- Job: closes the underside of a servo case and houses its circuit board. Datum: the joint with the case above; x from the centre.
- Case: outline 40.5 x 21 mm, corners R1.3. Its inner side walls stand at y = ±9.2, straight from x = 6.5 to 15.
- Board: 36.9 x 15.6 x 0.8 mm, underside 2.0 below the joint, cut away to R3.3 round each screw. The cover must centre it within about 0.5. Solder tails reach 2.3 below the joint.
- Foam pad under the board at x = 14.5: 6 x 10 mm, 1 thick, to be squeezed to 0.7.
- Six screws, 1.7 x 26 mm, heads 3.2 across and 1.2 high, at x = -18.25, 3.2 and 18.25, y = ±8.5. They must enter the part 19.2 above the joint by 4.5, and no head may stand out.
- Depth: 4 mm at most.
- 20,000 a year; grit and damp.

At 20,000 a year a moulding in glass-filled nylon gives pockets, screw seats and locating lugs in one shot. It also insulates the board.

The pad sets the floor: 2.0 + 0.7 = 2.7 mm below the joint. With a floor of 0.8 the cover is 3.5 deep. The screw heads sit in reliefs 1.4 deep, so they stay 0.2 inside the underside. That leaves 2.1 mm of nylon under each head, and the screw enters the far part by 26 - 2.1 - 19.2 = 4.7 mm.

From x = -2.8 towards the +x end the inner side walls stand at y = ±8.3 at the joint, which centres the board with 0.48 a side. Two lugs, 7 mm long and 0.8 high, rise from these walls into the case and locate the cover across it with 0.15 of play a side. The outside tapers by 1 degree for release. In the 2.7 mm deep pocket and the screw holes the nylon shrinks onto the core, and straight walls would grip it, so these widen towards the joint by 0.5 degree a side. That takes 0.02 mm a side at the pocket's floor. Each long side also has two shallow recesses, with 0.93 mm of wall behind them. These recesses and the screw reliefs widen towards the underside, also by 0.5 degree a side.

The model, in CadQuery:

```python
"""Bottom cover. z = 0 is its underside; the joint with the middle case above it lies at z = 3.5."""

import cadquery as cq

LEAD_IN = 0.3
CASE_L = 40.5
CASE_W = 21
CASE_R = 1.3
COVER_H = 3.5
WALL = 1.3
ROOM_L, ROOM_W = CASE_L - 2 * WALL, CASE_W - 2 * WALL
SCREW_INSET, MID_SCREW_X = 2, 3.2
SCREW_X, SCREW_Y = CASE_L / 2 - SCREW_INSET, CASE_W / 2 - SCREW_INSET
SCREWS = [(x, side * SCREW_Y) for x in (-SCREW_X, MID_SCREW_X, SCREW_X) for side in (-1, 1)]
SCREW_CLEAR_D = 2
EDGE_R = 0.35
DRAFT = 0.5  # degrees a side, in the pocket, holes, reliefs and recesses
LEAN = DRAFT / 57.3  # the same in mm for each mm of depth
RELIEF_D, RELIEF_H = 4, 1.4
RECESSES, RECESS_DEPTH, RECESS_H = [(-1.9, 0.3), (6.2, 15.3)], 1.3, 1.8
FLOOR_T, COVER_WALL = 0.8, 0.9
LUG_X, LUG_L, LUG_H, LUG_Y = 10.7, 7, 0.8, ROOM_W / 2 - 0.15


def clear_of_screws(length, width, post_r, corner_r):
    """A rectangle that goes round the six case screws."""
    return (
        cq.Sketch()
        .rect(length, width)
        .push(SCREWS)
        .circle(post_r, mode="s")
        .reset()
        .clean()
        .vertices()
        .fillet(corner_r)
        .reset()
    )


def screw_notch(x, y, d):
    """Round about the case screw at x, y, and open to the side or the corner."""
    out_x = 0 if x == MID_SCREW_X else x / SCREW_X * d
    return (
        cq.Workplane("XY", origin=(x + out_x / 2, y + y / SCREW_Y * d / 2, 0))
        .sketch()
        .rect(d + abs(out_x), 2 * d)
        .vertices()
        .fillet(d / 2 - 0.1)
        .finalize()
        .extrude(RELIEF_H, taper=DRAFT)
    )


def bottom_cover_skin():
    skin = (
        cq.Workplane("XY", origin=(0, 0, COVER_H))
        .sketch()
        .rect(CASE_L, CASE_W)
        .vertices()
        .fillet(CASE_R)
        .finalize()
        .extrude(-COVER_H, taper=1)
    )
    for x, y in SCREWS:  # full size at the underside, narrower at the head's seat
        skin = skin.cut(screw_notch(x, y, RELIEF_D))
    for start, end in RECESSES:
        skin = skin.cut(
            cq.Workplane("XY")
            .pushPoints([((start + end) / 2, side * CASE_W / 2) for side in (-1, 1)])
            .rect(end - start, 2 * RECESS_DEPTH)
            .extrude(RECESS_H, taper=DRAFT)
        )
    return skin


ledge_y, ledge_x = CASE_W / 2 - RECESS_DEPTH - COVER_WALL, RECESSES[0][0] - COVER_WALL

# full size at the joint, narrower at the floor
inset = (COVER_H - FLOOR_T) * LEAN
pocket_floor = clear_of_screws(
    ROOM_L - 2 * inset, ROOM_W - 2 * inset, RELIEF_D / 2 + COVER_WALL + inset, 0.5 - inset
)
pocket_top = clear_of_screws(ROOM_L, ROOM_W, RELIEF_D / 2 + COVER_WALL, 0.5)
ledges = (
    cq.Workplane("XY", origin=(0, 0, FLOOR_T))
    .pushPoints([((ledge_x + SCREW_X) / 2, side * (ledge_y + 1)) for side in (-1, 1)])
    .rect(SCREW_X - ledge_x + 2 * inset, 2 + 2 * inset)
    .extrude(COVER_H - FLOOR_T, taper=DRAFT)
)
pocket = (
    cq.Workplane("XY")
    .placeSketch(
        pocket_floor.moved(cq.Location(cq.Vector(0, 0, FLOOR_T))),
        pocket_top.moved(cq.Location(cq.Vector(0, 0, COVER_H))),
    )
    .loft()
    .cut(ledges)
)

# lugs that enter the middle case
lugs = (
    cq.Workplane("XY", origin=(0, 0, COVER_H))
    .pushPoints([(LUG_X, side * (ledge_y + LUG_Y) / 2) for side in (-1, 1)])
    .rect(LUG_L, LUG_Y - ledge_y)
    .extrude(LUG_H, taper=2)
)

screw_holes = (
    cq.Workplane("XY")
    .pushPoints(SCREWS)
    .circle(SCREW_CLEAR_D / 2)
    .extrude(COVER_H, taper=-DRAFT)
)

cover = bottom_cover_skin().cut(pocket)
cover = cover.faces("|Z").faces(">Z[1]").edges().fillet(EDGE_R)
cover = cover.union(lugs)
cover = cover.faces(">Z").edges(">Y or <Y").chamfer(LEAD_IN)
cover = cover.cut(screw_holes)

result = cover
```
